A clear acrylic tube, 114.3 mm in diameter, lies along the deck of a sensor buoy on two of these, wrapped at each in a foam band 18 mm wide and 3 mm thick that should be squeezed to 2 mm. With the deck's top as datum, the tube's axis is 61.65 mm up; a strap 22 mm wide comes down over the tube with its inner faces 59.15 mm either side of the axis, and the 6.35 mm deck has 4.5 mm holes 44 mm either side for M4 x 14 screws from below. Each bears 50 N when the buoy is dropped hard on a dock, in wet and sun, and the workshop needs 40 a year.

The tube must rest on foam alone. The cradle therefore has a channel whose floor has a radius of 59.15 mm, which leaves 2 mm for the 3 mm foam. Low rims on both sides keep the band from walking out, and they still clear the acrylic by 1.2 mm.

I print it in PETG, lying on one U-shaped side and 22 mm tall, so the cradle's curve lies in the layers. The channel's sides slope at 45 degrees because they would otherwise overhang. The channel is 18 mm wide at its floor, like the foam.

The block is 22 mm wide, to match the strap, and 117.3 mm long, which leaves 0.5 mm to the strap's leg on each side. It is 24 mm high at its horns and 2.5 mm thick under the foam; the deck backs that thin floor.

Threaded inserts go into 5 mm holes, 10 mm deep, under the horns, where there is height for them.

CAD program (FreeCAD, mm):

```python
"""Saddle."""

import FreeCAD as App
import Part
from FreeCAD import Vector

STRAP_W = 22
LINER_W = 18
LINER_T = 3
LINER_SQUEEZE = 1
LINER_RIM = 0.8
SADDLE_FLOOR, SADDLE_H, SADDLE_SCREW_X, SADDLE_PLAY = 2.5, 24, 44, 0.5
TUBE_D = 114.3
CRADLE_R = TUBE_D / 2 + LINER_T - LINER_SQUEEZE
AXIS_H = SADDLE_FLOOR + CRADLE_R

half_l = CRADLE_R - SADDLE_PLAY
saddle = Part.makeBox(2 * half_l, STRAP_W, SADDLE_H, Vector(-half_l, -STRAP_W / 2, 0))
saddle = saddle.cut(
    Part.makeCylinder(CRADLE_R - LINER_RIM, STRAP_W + 2, Vector(0, -STRAP_W / 2 - 1, AXIS_H), Vector(0, 1, 0))
)
top_edges = [
    e for e in saddle.Edges
    if abs(e.CenterOfMass.z - SADDLE_H) < 0.01 and abs(e.CenterOfMass.y) < 0.01
]
saddle = saddle.makeFillet(2, top_edges)

# the liner's channel, its sides sloped for the printer
half_w = LINER_W / 2
depth = 2 * LINER_RIM
channel = Part.Face(Part.makePolygon([
    Vector(CRADLE_R, -half_w, AXIS_H),
    Vector(CRADLE_R, half_w, AXIS_H),
    Vector(CRADLE_R - depth, half_w + depth, AXIS_H),
    Vector(CRADLE_R - depth, -half_w - depth, AXIS_H),
    Vector(CRADLE_R, -half_w, AXIS_H),
]))
saddle = saddle.cut(channel.revolve(Vector(0, 0, AXIS_H), Vector(0, 1, 0), 360))

for x in (-SADDLE_SCREW_X, SADDLE_SCREW_X):
    saddle = saddle.cut(Part.makeCylinder(2.5, 10, Vector(x, 0, 0)))  # for M4 inserts

result = saddle.removeSplitter()
Part.show(result)
```
